A machine of 150 kg, with resin and work, stands on four screw-adjusted feet, one under each hollow corner upright. This part joins foot to upright.

- The upright is a welded steel tube, 37 mm square inside with 1.5 mm inner corner radii, cut off square at the bottom.
- The foot has an M12 stud on the tube's axis. It rises up to 45 mm into the tube and must turn for levelling; a lock nut tightens from below against this part.
- Nothing may stand out below the tube's end.
- Load: 740 N along the stud when the machine rocks on two feet, and side knocks when it is pushed.
- The joint to the tube is permanent.
- 800 a year.

A 1.5 mm tube wall can't carry an M12 stud, so the end needs a solid block with a thread. I cut it from 12 mm plate. That gives a thread as long as its diameter, nearly seven turns at 1.75 mm pitch, which steadies the stud against side knocks far more than 740 N of axial load would demand.

The outline is 36 mm square, leaving 0.5 mm a side in a tube of exact size, which the weld still bridges. Its corners have a 2 mm radius, so they clear the tube's 1.5 mm. A plug of 36.7 mm would have only 0.3 mm of play in all and might not go in, since welded tube varies by a few tenths of a millimetre. The seam inside the tube can stand out further than that, so I ask the upright's designer to have it ground flat over the tube's last 15 mm. The thread goes right through and lets the stud rise inside the tube. Laser cutting gives the outline, and drilling and tapping finish it. S235 welds to the tube, flush with its end, and leaves a flat face for the lock nut.

CAD program (build123d, mm):

```python
"""Foot plug."""

import math
from typing import NamedTuple
from build123d import *

X, Y, Z = (1, 0, 0), (0, 1, 0), (0, 0, 1)
NZ = (0, 0, -1)
ORIGIN = (0, 0, 0)
CUT = Mode.SUBTRACT
M4 = (4, 0.7)
M5 = (5, 0.8)
M6 = (6, 1)
M8 = (8, 1.25)
M10 = (10, 1.5)
M12 = (12, 1.75)
M10_FINE = (10, 1)
G18, G14, G12, G34 = (9.73, 0.907), (13.16, 1.337), (20.96, 1.814), (26.44, 1.814)  # ISO 228
TAP_DRILL = {M4: 3.3, M5: 4.2, M6: 5, M8: 6.8, M10: 8.5, M12: 10.2, M10_FINE: 9, G18: 8.8, G14: 11.8, G12: 19, G34: 24.5}
PLUG = 36
PLUG_T = 12


def frame(at=ORIGIN, z=Z, x=None):
    return Plane(at, x_dir=x or (Y if abs(z[0]) > 0.9 else X), z_dir=z)


def block(x0, x1, y0, y1, z0, z1, r=0, mode=Mode.ADD):
    with BuildSketch(Plane.XY.offset(z0)) as outline:
        with Locations(((x0 + x1) / 2, (y0 + y1) / 2)):
            RectangleRounded(x1 - x0, y1 - y0, r) if r else Rectangle(x1 - x0, y1 - y0)
    extrude(outline.sketch, z1 - z0, mode=mode)


def slab(w, h, z0, z1, r=0, at=(0, 0), mode=Mode.ADD):
    block(at[0] - w / 2, at[0] + w / 2, at[1] - h / 2, at[1] + h / 2, z0, z1, r, mode)


def turned(profile, at=ORIGIN, along=Z, radii=(), mode=Mode.ADD):
    """Revolves (radius, height) points; radii: (point number, fillet radius)."""
    axis = frame(at, along)
    with BuildSketch(Plane(at, x_dir=axis.x_dir, z_dir=-axis.y_dir)) as section:
        Polygon(*profile, align=None)
        for k, r in radii:
            fillet(section.vertices().sort_by_distance((*profile[k], 0))[0], r)
    revolve(section.sketch, Axis(at, along), mode=mode)


class Drilling(NamedTuple):
    """kind: drill, ream, tap, flat (flat-bottomed) or sink (90 degrees). size: a diameter, or a thread."""
    kind: str
    size: object
    depth: float
    at: tuple
    along: tuple = NZ
    blind: bool = False

    @property
    def d(self):
        return self.size[0] if self.kind == "tap" else self.size

    @property
    def pilot(self):
        if self.kind == "ream":
            return round(self.d - (0.2 if self.d > 5 else 0.1), 1)
        return TAP_DRILL[self.size] if self.kind == "tap" else self.d

    @property
    def pilot_depth(self):
        return self.depth + self.blind * (2 * self.size[1] if self.kind == "tap" else 1 if self.kind == "ream" else 0)

    @property
    def point(self):
        return self.pilot / 2 * math.tan(math.radians(20))


def from_top(kind, size, depth, points, z, blind=False):
    return [Drilling(kind, size, depth, (x, y, z), NZ, blind) for x, y in points]


def drill(holes):
    for h in holes:
        if h.kind == "sink":
            profile = [(0, 0), (h.d / 2, 0), (0, h.d / 2)]
        elif h.blind:
            steps = [(h.pilot / 2, h.depth), (h.pilot / 2, h.pilot_depth)] if h.pilot < h.d else []
            profile = [(0, 0), (h.d / 2, 0), (h.d / 2, h.depth), *steps, (0, h.pilot_depth + h.point)]
        else:
            profile = [(0, 0), (h.d / 2, 0), (h.d / 2, h.depth), (0, h.depth)]
        turned(profile, h.at, h.along, mode=CUT)


FOOT_PLUG_HOLES = from_top("tap", M12, PLUG_T, [(0, 0)], PLUG_T)

with BuildPart() as part:
    slab(PLUG, PLUG, 0, PLUG_T, r=2)
    drill(FOOT_PLUG_HOLES)

result = part.part
```
